Along the outer edge of each wing of a solar-powered hovering craft runs a member that carries the rims of six brittle cells. People also lift the craft by it.

Measured from its middle and its top face:

- It joins two long members, each 2 mm thick and centred at ±252 mm. Their ends fill depths 3 to 6 mm, and the joint must end flush above and below.
- Two 2 mm dowels meet it at ±125 mm, 3 mm down, and brace it from inboard.
- The cells rest along its top, which must be straight.
- A hand under its middle may carry half the craft, 1.42 N.

It works outdoors in dry weather. Every gram costs lift. Four are needed a year.

A hand at mid-span is the governing case: 1.42 N over 504 mm between the long members gives 179 N mm. A cedar strip on edge, 2 x 6 mm, has a section modulus of 12 mm³ and sees 15 MPa, under a third of what cedar bears in bending. Laid flat, the same strip would see three times that.

It is routed from 2 mm stock, 506 mm long, so its ends finish flush with the long members' outer faces. Each end loses its lower half over 2 mm and slides over the tongue below, in the same direction as the dowels enter. A small relief in each corner clears the cutter's radius, so the lap closes square.

Two 2.1 mm holes at half depth take the dowels. There they cost little strength, since bending stress is lowest at mid-height.

The model, in FreeCAD:

```python
"""Outer rail, drawn flat: y points up, and y = 0 is its top face."""

import math
import FreeCAD as App
import Part
from FreeCAD import Vector

ENDS = (-1, 1)
RELIEF = 1.6  # clears the cutter's radius beside the floor of a lap
GRID = 502  # between the rails
RAIL_W = 2
TIP_H = 6
OUTER_L = GRID + 2 * RAIL_W
RIB_Y = 125
RAIL_HOLE = 2.1


def both_ways(x, y):
    return [Vector(end * x, y, 0) for end in ENDS]


def end_laps(length, way):
    """Half laps in both ends of a rail, open upward (way 1) or downward (-1), with a relief in each corner."""
    shoulder, offset = length / 2 - RAIL_W, RELIEF / math.sqrt(8)
    floor = -TIP_H / 2
    notches = []
    for end in ENDS:
        corner = Vector(end * shoulder, floor, 0)
        on_shoulder = corner + Vector(0, way * 2 * offset, 0)
        on_floor = corner + Vector(end * 2 * offset, 0, 0)
        relief = Part.Arc(on_shoulder, corner, on_floor).toShape()
        sides = Part.makePolygon([
            on_floor,
            Vector(end * (length / 2 + RAIL_W), floor, 0),
            Vector(end * (length / 2 + RAIL_W), floor + way * TIP_H, 0),
            Vector(end * shoulder, floor + way * TIP_H, 0),
            on_shoulder,
        ])
        notch = Part.Face(Part.Wire([relief] + sides.Edges))
        notches.append(notch.extrude(Vector(0, 0, RAIL_W)))
    return notches


rail = Part.makeBox(OUTER_L, TIP_H, RAIL_W, Vector(-OUTER_L / 2, -TIP_H, 0))
for notch in end_laps(OUTER_L, -1):
    rail = rail.cut(notch)
for point in both_ways(RIB_Y, -TIP_H / 2):
    rail = rail.cut(Part.makeCylinder(RAIL_HOLE / 2, RAIL_W, point))

result = rail.removeSplitter()
Part.show(result)
```
